- Brings a headphone jack forward to the front panel of an amplifier, because its bush is too short to reach from the chassis.
- Datum: the jack's axis, at the panel's front face; y runs rearward, x across (mm).
- Jack: body 18 × 18; M10×0.75 bush, 9 long in front of the body. Its mouth should stand 0.3 before the panel. Nut 14 across flats, 2.5 thick.
- Panel: 2.5 thick, hole 11.5.
- Chassis: front face at y=20, with a 21 square opening for the jack's body and M3 threads at x=±18.5, level with the axis.
- A plug is pushed in or pulled out with up to 40 N.
- Yearly need: 20,000.

With a 9 mm bush standing 0.3 proud, the jack's body must seat at y=8.7, which is 11.3 in front of the chassis. A small hat of 1.21 galvanised steel spans that distance. It comes from a progressive die, with the feet bent before the legs.

The legs are 22.8 apart inside and clear the 18 mm body by 2.4 a side. The nut ends 2.5 behind the panel. The strip is 20 high, so 9.8 of metal remains beside the 10.2 hole.

If I ignore the stiff body clamped to it, 40 N in the middle of the 24 span gives 40 × 24 / 4 = 240 N mm. On 9.8 × 1.21² / 6 = 2.4 mm³ that is 100 MPa, which the steel bears.

The feet have plain 3.4 holes, whose 0.2 of play each way lets the screws find their threads. The panel then covers these screws, so the jack can't be centred in it afterwards. With the 0.1 round the bush in the bracket, the jack may sit 0.3 off, and the panel's 11.5 hole leaves 0.75 round the bush for that.

The part in OpenSCAD (millimetres):

```openscad
/*
Jack bracket. The jack's axis lies at x=-148, z=44; y=0 is the panel's front face.
*/

$fn = 96;

T = 1.21;
FRONT = 20;
ROW_Z = 44;
JACK_X = -148;
JACK_D = 10;
JACK_Y = 8.7;
eps = 0.01;

inner = 12 - T / 2;
outer = 12 + T / 2;

// Bends with an inside radius of one thickness
jack_bend = [inner - T, JACK_Y + T];
flange_bend = [outer + T, FRONT - 2 * T];

function arc(centre, r, start, end, steps = $fn / 4) = [
    for (i = [0 : steps])
        let (a = start + (end - start) * i / steps)
            centre + r * [cos(a), sin(a)]
];

// Right half of the folded strip's outline, one thickness wide
half_hat = concat(
    [[-eps, JACK_Y]],
    arc(jack_bend, T, -90, 0),
    arc(flange_bend, 2 * T, 180, 90),
    [[23.5, FRONT], [23.5, FRONT - T]],
    arc(flange_bend, T, 90, 180),
    arc(jack_bend, 2 * T, 0, -90),
    [[-eps, JACK_Y - T]]
);

module hat() {
    polygon(half_hat);
    mirror([1, 0]) polygon(half_hat);
}

module hole(x, d) {
    translate([x, 0, 0])
        rotate([-90, 0, 0])
            cylinder(d = d, h = FRONT + 1);
}

module bracket() {
    translate([JACK_X, 0, ROW_Z])
        difference() {
            translate([0, 0, -10])
                linear_extrude(height = 20)
                    hat();

            // Screw holes and the jack's hole
            for (x = [-18.5, 18.5])
                hole(x, 3.4);
            hole(0, JACK_D + 0.2);
        }
}

bracket();
```
